Each suction cup on a glass-lifting frame hangs on a stem that slides up and down, so that all the cups meet the pane. This piece guides one stem at the end of a cross bar.

- Datum: centre of the bar's vertical end plate, 60 x 60 x 12 aluminium, with two M8 threads 20 to each side.
- Stem: 16 in diameter, vertical, 15 in front of the plate; it slides 8 each way between springs that seat above and below.
- The cup is 200 in diameter, its lip 97 below the datum.
- A push on the cup's rim must not jam the stem.
- Load per cup: up to 500 N with the pane off centre, along the stem or across it.
- Dry running, indoors.
- 240 a year.

Jamming decides the height. A push at the rim acts 100 mm off the stem's axis, and the guide resists it with a pair of side forces. With the guide's ends 70 mm apart, the stem locks only if friction exceeds 70 / (2 x 100) = 0.35. Plastic bushes run dry well below that.

The holder is therefore a block 68 high, bored 18 mm right through for a flanged bush at each end; the 1 mm flanges make up the 70. It is sawn from 60 x 30 aluminium flat bar, then reamed and counterbored. Being 30 deep, it puts the stem 15 mm from the plate and leaves 6 mm of wall on both sides of the bore.

Two M8 screws pass through from the front, with their heads sunk 8.5 mm. They sit 4 mm below the block's middle, so the block stands 38 above the datum and 30 below it. With the load across the stem and the cup at the bottom of its travel, 105 below the datum, the lower bush takes 1.0 to 1.3 kN, depending on where along its length it bears.

CAD program (build123d, mm):

```python
"""Cup holder. The origin is the block's middle, 15 in front of the datum and 4 above it; y points away from the plate, z up."""

from build123d import *

LEAD = 0.5
CLEAR = {4: 4.5, 5: 5.5, 6: 6.6, 8: 9, 10: 11, 12: 13.5, 16: 17.5}
COUNTERBORE_D = 15
COUNTERBORE = 8.5
HOLDER = (60, 30, 68)
HOLDER_SCREW_X = 20
HOLDER_SCREW_Z = -4
GUIDE_BUSH = (16, 18, 17, 24, 1)

with BuildPart() as holder:
    Box(*HOLDER)
    Hole(GUIDE_BUSH[1] / 2)
    chamfer(holder.edges().filter_by(GeomType.CIRCLE), LEAD)
    with Locations(*[Location((s * HOLDER_SCREW_X, HOLDER[1] / 2, HOLDER_SCREW_Z), (-90, 0, 0)) for s in (-1, 1)]):
        CounterBoreHole(CLEAR[8] / 2, COUNTERBORE_D / 2, COUNTERBORE)

result = holder.part
```
